A battery cart for ice stocks needs the lengthwise beam on its near side, one a year. Measure from the beam's front end and mid-height. The front end butts against a slotted corner post, and the rear end is flush with a tail cross member at 1,000 mm. That member is 40 x 80 and brings M8 threads at 980, 20 above and below. A 40 x 40 cross member with one M8 thread meets the inner face at 420, 20 above. A rear wheel's axle, with a 14.95 mm shank for a 40 mm thick beam, passes through at 812 at mid-height. The wheel's middle is 45 mm outside the beam and brings up to 200 N. Rollers at 472, 529 and 586 inside, and guide bolts at 687.5 and 955 outside, all 20 above mid-height, should stay adjustable lengthwise. A tower post stands on top at 375. Outdoor use, dry.

Adjustable rollers and guide bolts call for a slot along each side, 20 mm above mid-height. Slotted 40 x 80 profile in 6063-T6 has them, so I only saw it to 1,000 mm and drill it. The 80 mm height also makes room for the axle. The slot cavities are 23 mm wide and centred 20 above and below the middle, so a 15 mm hole at mid-height passes 1 mm clear of both. In a 40 x 40 profile it would cut through the core.

The wheel puts 200 N x 45 mm = 9 Nm on the beam's outer face. Over the 40 mm thickness that is about 225 N on the inner side wall, and 425 on the outer one.

At 980 there are two 9 mm holes, opened to 13.5 mm from outside. M8 cap heads pass the slot's lips there and bear on the solid core. At 420 a plain 9 mm hole goes right through for a long bolt.

The model, in build123d:

```python
"""Near rail: z runs back from its front end, y runs up from mid-height, and its outside faces -x."""

from math import sqrt
from build123d import *

GRID = 40
HALF = GRID / 2
EDGE_R, WEB, DIE_R = 4, 1.5, 0.6
SLOT_MOUTH, SLOT_LIP, SLOT_WIDE, SLOT_SIDE, SLOT_DEEP = 8.2, 2.5, 23, 7.3, 12.25  # inside of the slot
SLOT_FLOOR = SLOT_WIDE - 2 * (SLOT_DEEP - SLOT_SIDE)
CORE_D = 6.8
CORE_WALL = 6.5
HEAD_BORE = 13.5  # M8 cap screws pass the lips and bear on the core, at 10 N m
CLEAR = {2: 2.4, 3: 3.4, 4: 4.5, 5: 5.5, 6: 6.6, 8: 9}
LENGTH = 1040
MID_X = 460
TAIL_X = LENGTH - HALF
RAIL_L = LENGTH - GRID
REAR_X = 852
AXLE_HOLE = 15
X, Y, Z = Vector(1, 0, 0), Vector(0, 1, 0), Vector(0, 0, 1)
CUT = Mode.SUBTRACT


def outline(*corners):
    """A polygon; a third number rounds that corner."""
    with BuildSketch(mode=Mode.PRIVATE) as sketch:
        Polygon(*[c[:2] for c in corners], align=None)
        for x, y, radius in (c for c in corners if len(c) > 2):
            fillet(sketch.vertices().sort_by_distance((x, y, 0))[0], radius)
    return sketch.sketch


def mirrored(half):
    """The corners of one half, followed by their twins across the first axis."""
    return [*half, *[(c[0], -c[1], *c[2:]) for c in reversed(half) if c[1]]]


def rod(d, z0, z1, mode=Mode.ADD):
    with Locations((0, 0, (z0 + z1) / 2)):
        Cylinder(d / 2, abs(z1 - z0), mode=mode)


def at(origin, z=Z, x=None):
    """A place whose z axis points along z."""
    return Location(Plane(origin, x_dir=x or (Y if abs(Vector(z).X) > 0.9 else X), z_dir=z))


def slot(closed=False):
    """The slot that opens toward +x, about the core bore."""
    cavity = [(HALF - SLOT_SIDE, SLOT_WIDE / 2, DIE_R), (HALF - SLOT_DEEP, SLOT_FLOOR / 2, DIE_R)]
    if closed:
        return outline(*mirrored([(HALF - WEB, SLOT_WIDE / 2, DIE_R), *cavity]))
    mouth = [(HALF + 1, SLOT_MOUTH / 2), (HALF - SLOT_LIP, SLOT_MOUTH / 2, DIE_R), (HALF - SLOT_LIP, SLOT_WIDE / 2, DIE_R)]
    return outline(*mirrored(mouth + cavity))


def corner_void(outer_r):
    near, far = SLOT_WIDE / 2 + WEB, HALF - WEB
    return outline((near, near, DIE_R), (far, near, DIE_R), (far, far, outer_r), (near, far, DIE_R))


def round_lips(sketch):
    """Rounds the lips where they meet the outer faces."""
    box = sketch.sketch_local.bounding_box()
    on_face = lambda v: min(abs(v.X - box.min.X), abs(v.X - box.max.X), abs(v.Y - box.min.Y), abs(v.Y - box.max.Y)) < 1e-4
    at_mouth = lambda v: any(abs(abs(u + HALF * k) - SLOT_MOUTH / 2) < 1e-4 for u in (v.X, v.Y) for k in (-1, 0, 1))
    fillet([v for v in sketch.vertices() if on_face(v) and at_mouth(v)], 2 * DIE_R)


def section_80():
    """40 x 80, with six slots, two cores and a chamber between them."""
    core, waist = HALF - CORE_WALL, HALF - SLOT_WIDE / 2 - WEB
    neck = 2 * HALF - SLOT_SIDE - SLOT_WIDE / 2 - WEB * sqrt(2) - core
    quarter = [(HALF - WEB, waist, DIE_R), (neck + core - waist, waist, DIE_R), (neck, core, DIE_R)]
    with BuildSketch() as section:
        RectangleRounded(GRID, 2 * GRID, EDGE_R)
        add(outline(*mirrored(quarter + [(-x, y, r) for x, y, r in reversed(quarter)])), mode=CUT)
        for end in (Pos(0, HALF), Pos(0, -HALF) * Rot(0, 0, 180)):
            with Locations(end.position):
                Circle(CORE_D / 2, mode=CUT)
            for turn in (0, 90, 180):
                add(end * Rot(0, 0, turn) * slot(), mode=CUT)
            for turn in (0, 90):
                add(end * Rot(0, 0, turn) * corner_void(EDGE_R - WEB), mode=CUT)
        round_lips(section)
    return section.sketch


CORES_80 = [(0, -HALF), (0, HALF)]


def screw_seats(places, face, depth):
    """Holes for M8 cap screws across a profile, their heads sunk from the face at x = face."""
    with Locations(*[at((face, y, z), X * face) for y, z in places]):
        rod(CLEAR[8], -GRID, 0, CUT)
        rod(HEAD_BORE, -depth, 0, CUT)


RAIL_SEATS = [(y, TAIL_X - GRID) for _, y in CORES_80]
RAIL_HOLES = [(0, REAR_X - GRID, AXLE_HOLE), (HALF, MID_X - GRID, CLEAR[8])]
side = -1

with BuildPart() as rail:
    extrude(section_80(), RAIL_L)
    screw_seats(RAIL_SEATS, side * HALF, SLOT_SIDE)
    for y, z, d in RAIL_HOLES:
        with Locations(at((0, y, z), X)):
            Hole(d / 2)

result = rail.part
```
